The handle of a pair of opera glasses draws out: its grip slides 75 mm along this part and must not turn on it. Measured from the face where it butts against the hinge knuckle, the grip's guide bush is 9.7 mm long and its near end moves from 0 to 75 mm; the bush's bore will be cut to suit, inside an 8.45 mm spigot. A hardened pin, 3 mm in diameter and 16 mm long, reaches half its length into each side of the knuckle joint. At the other end a friction slider with a 0.8 mm floor and a 2.7 mm hole is fitted after the grip is on, and it must meet the bush at full draw. The drawn handle takes 10 N sideways 183 mm from the joint, and a 50 N pull; 400 a year.

A round rod would need a key to stop the grip turning. Drawn hexagon bar does it with its own section, and the shop only has to saw, face, drill and tap it.

I choose C360 brass, 5 mm across flats. At the joint the moment is 10 x 183 = 1,830 N mm. The hexagon less its pin socket has a section modulus of about 11.5 mm³, so it sees 160 MPa without counting the pin. That is well within half-hard bar.

The length is the stroke plus the bush, 75 + 9.7 = 84.7 mm, so the slider on the end meets the bush exactly at full draw. The socket is 3.05 mm in diameter and 8.2 mm deep, which leaves room for solder round the pin. The far end is tapped M2.5, 6.2 mm deep, for the slider's screw. At 50 N that screw carries about 15 MPa.

CAD program (FreeCAD, mm):

```python
"""Rod."""

import math

import FreeCAD as App
import Part
from FreeCAD import Vector

PLAY = 0.05              # on the diameter of a running or soldered fit
SCREW_THREAD = 2.5
SCREW_PITCH = 0.45
TAPPED = 6.2
DRILLED = 7.5
ROD_AF, PULL = 5, 75
NOSE_L = 5.7
DOWEL_D = 3
SOCKET_L = 8.2
NOSE_SPIGOT = 4
ROD_L = PULL + NOSE_L + NOSE_SPIGOT

radius = ROD_AF / math.cos(math.pi / 6) / 2
corners = [
    Vector(radius * math.cos(i * math.pi / 3), radius * math.sin(i * math.pi / 3), 0)
    for i in range(6)
]
hexagon = Part.Face(Part.makePolygon(corners + corners[:1]))
rod = hexagon.extrude(Vector(0, 0, ROD_L))

socket = Part.makeCylinder((DOWEL_D + PLAY) / 2, SOCKET_L)
thread = Part.makeCylinder(SCREW_THREAD / 2, TAPPED, Vector(0, 0, ROD_L - TAPPED))
drill = Part.makeCylinder((SCREW_THREAD - SCREW_PITCH) / 2, DRILLED,
                          Vector(0, 0, ROD_L - DRILLED))

result = rod.cut(socket).cut(thread).cut(drill)
Part.show(result)
```
